The mast screen of a work platform ships separately and is pushed down onto two upright pegs. Design the peg.

- Datum: the top end of the post that holds it.
- Post below and screen stile above are both square tube, 25 mm outside and 21 mm clear inside. The stile's foot rests on the post.
- An M8 screw crosses the post fore and aft, 12.5 mm below the top, and must pass through the peg.
- The post has an 8 mm hole for a plug weld 125 mm below the top. The peg is also welded all round at the post's mouth, and the weld is ground flush.
- A push of 890 N acts fore or aft, 802 mm above the datum. At mid-width each peg takes half, 357 N·m. At a top corner the near peg takes an estimated 510 N·m.
- Two people lower the screen over both pegs by hand.
- Two per platform, 2,000 a year.

The bore sets the size: 20 mm square bar, the largest stock size that still slides, with 1 mm of play. In S355 it takes the push at mid-width at 357,000 / 1,333 = 268 MPa.

At a corner 510 N·m gives 383 MPa, above the 355 MPa yield but below the 710 N·m at which the whole section yields. The 9 mm screw hole leaves 11 mm of width. Alone, that section passes yield even at mid-width, at 357,000 / 733 = 487 MPa, and it yields right through at 1,100 × 355 = 390 N·m, short of the corner's 510 N·m. The weld at the mouth must hand the other 120 N·m to the post's walls above the hole. That is 6 kN on each of its front and back runs, or 150 MPa over 20 mm of width and 2 mm of depth, so 2 mm of weld must remain after grinding. A mouth cut square has no room for it: the post's inner edges must be bevelled 2 mm deep before welding. I accept a small lasting set here, to be tested, because a thicker bar does not fit.

The bar reaches 150 mm into the post, past the plug weld, and 200 mm out. That length spreads the couple: 510 N·m over 200 mm presses on the stile's walls with about 2.6 kN.

It is sawn from bar. The upper end is cut 30° off square, so one edge enters the stile first.

The model, in CadQuery:

```python
"""Spigot. Along x, from the mouth of its post; the sloping tip leads the screen on."""

import math

import cadquery as cq

BOLT_HOLE = 9
BAR = 20
BAR_R = 1
TUBE = 25
SPIGOT_IN, SPIGOT_OUT, SPIGOT_LEAD = 150, 200, 30

slope = BAR / 2 * math.tan(math.radians(SPIGOT_LEAD))

result = (
    cq.Workplane("XY")
    .polyline(
        [
            (-SPIGOT_IN, -BAR / 2),
            (SPIGOT_OUT + slope, -BAR / 2),
            (SPIGOT_OUT - slope, BAR / 2),
            (-SPIGOT_IN, BAR / 2),
        ]
    )
    .close()
    .extrude(BAR / 2, both=True)
    .edges("|X")
    .fillet(BAR_R)
    .faces(">Z")
    .workplane(origin=(-TUBE / 2, 0, 0))
    .hole(BOLT_HOLE)
)
```
